- Closes the front of a small nylon crank: it keeps a rod on its eccentric and supports the crank's free end.
- Datum: the crank's front face, on its axis of rotation.
- Behind the face: a 2 mm bore. In one of the two cranks, the motor's shaft should be stopped 5.8 mm inside.
- At the face: an 8 mm eccentric, its centre 2 mm off the axis, carries a rod eye with an 8.3 mm bore and 10.5 mm outside.
- Ahead of the face: a nylon fork, from 1.3 to 4.3 mm out, with a slot 3.25 mm wide.
- Sideways load in the fork: up to 50 N. Speed: up to 46 rpm, greased.
- It is never taken off again.
- 100 a year.

The stem sets the material. With 50 N in the middle of the fork, 2.8 mm from the crank's face, a 2 mm stem sees 140 N mm on 0.79 mm³, about 180 MPa. Printed nylon breaks at 45, while stainless 303 takes it. Turning stem, flange and journal in one chucking keeps them in line, and suits a lot of 100.

The flange is 11 mm wide and 0.8 mm thick. On the side where the eccentric reaches only 2 mm from the axis, it covers the whole rim of the rod's eye, so the rod can't come off. It also stays 0.5 mm clear of the fork.

The journal is 3 mm wide, for 0.25 mm of play, and 3.5 mm long, so it fills the fork's full thickness. The stem is 5.8 mm long: its end is the stop for the motor's shaft. It is knurled and pressed in, as the cap never has to come off. A plain stem of 2 mm would have no grip in its 2 mm bore. So the 3.5 mm next to the flange have a straight knurl, 2.2 mm over the crests and 2 mm at the roots, whose 22 ridges cut 0.1 mm deep into the nylon.

The model, in FreeCAD:

```python
"""Rod cap. Z = 0 is the face that lies on the crank and keeps the rods on; the stem points to -Z."""

import math

import FreeCAD as App
import Part
from FreeCAD import Vector

EDGE = 0.2
GEAR_Y = 25
SHAFT_END = 6.5
CAP_D = 11
CAP_THICK = 0.8
CAP_STEM_D = 2
CAP_KNURL, KNURL_RISE, KNURL_RIDGES = 3.5, 0.2, 22  # a straight knurl next to the flange: its length, its rise over the stem's diameter, and its ridges, which cut into the nylon
CAP_JOURNAL_D, CAP_JOURNAL_LONG = 3, 3.5  # it is the crank's front journal
ROD_SEAT = 1.6
INNER_ROD_Y = 13.5
CAP_Y = INNER_ROD_Y - ROD_SEAT / 2
CAP_STEM_LONG = GEAR_Y - SHAFT_END - CAP_Y  # the right crank is pushed on until the stem meets the motor's shaft

stem, journal, end = CAP_STEM_D / 2, CAP_JOURNAL_D / 2, CAP_THICK + CAP_JOURNAL_LONG
profile = [
    Vector(0, 0, -CAP_STEM_LONG),
    Vector(stem - EDGE, 0, -CAP_STEM_LONG),
    Vector(stem, 0, -CAP_STEM_LONG + EDGE),
    Vector(stem, 0, 0),
    Vector(CAP_D / 2, 0, 0),
    Vector(CAP_D / 2, 0, CAP_THICK),
    Vector(journal, 0, CAP_THICK),
    Vector(journal, 0, end - EDGE),
    Vector(journal - EDGE, 0, end),
    Vector(0, 0, end),
]
cap = Part.Face(Part.makePolygon(profile + profile[:1])).revolve(Vector(0, 0, 0), Vector(0, 0, 1), 360)

# the knurl, its ridges rooted just under the stem's surface
ridges = []
for k in range(2 * KNURL_RIDGES):
    r = stem + KNURL_RISE / 2 if k % 2 else 0.98 * stem
    a = math.pi * k / KNURL_RIDGES
    ridges.append(Vector(r * math.cos(a), r * math.sin(a), 0))
knurl = Part.Face(Part.makePolygon(ridges + ridges[:1])).extrude(Vector(0, 0, -CAP_KNURL))

result = cap.fuse(knurl).removeSplitter()
Part.show(result)
```
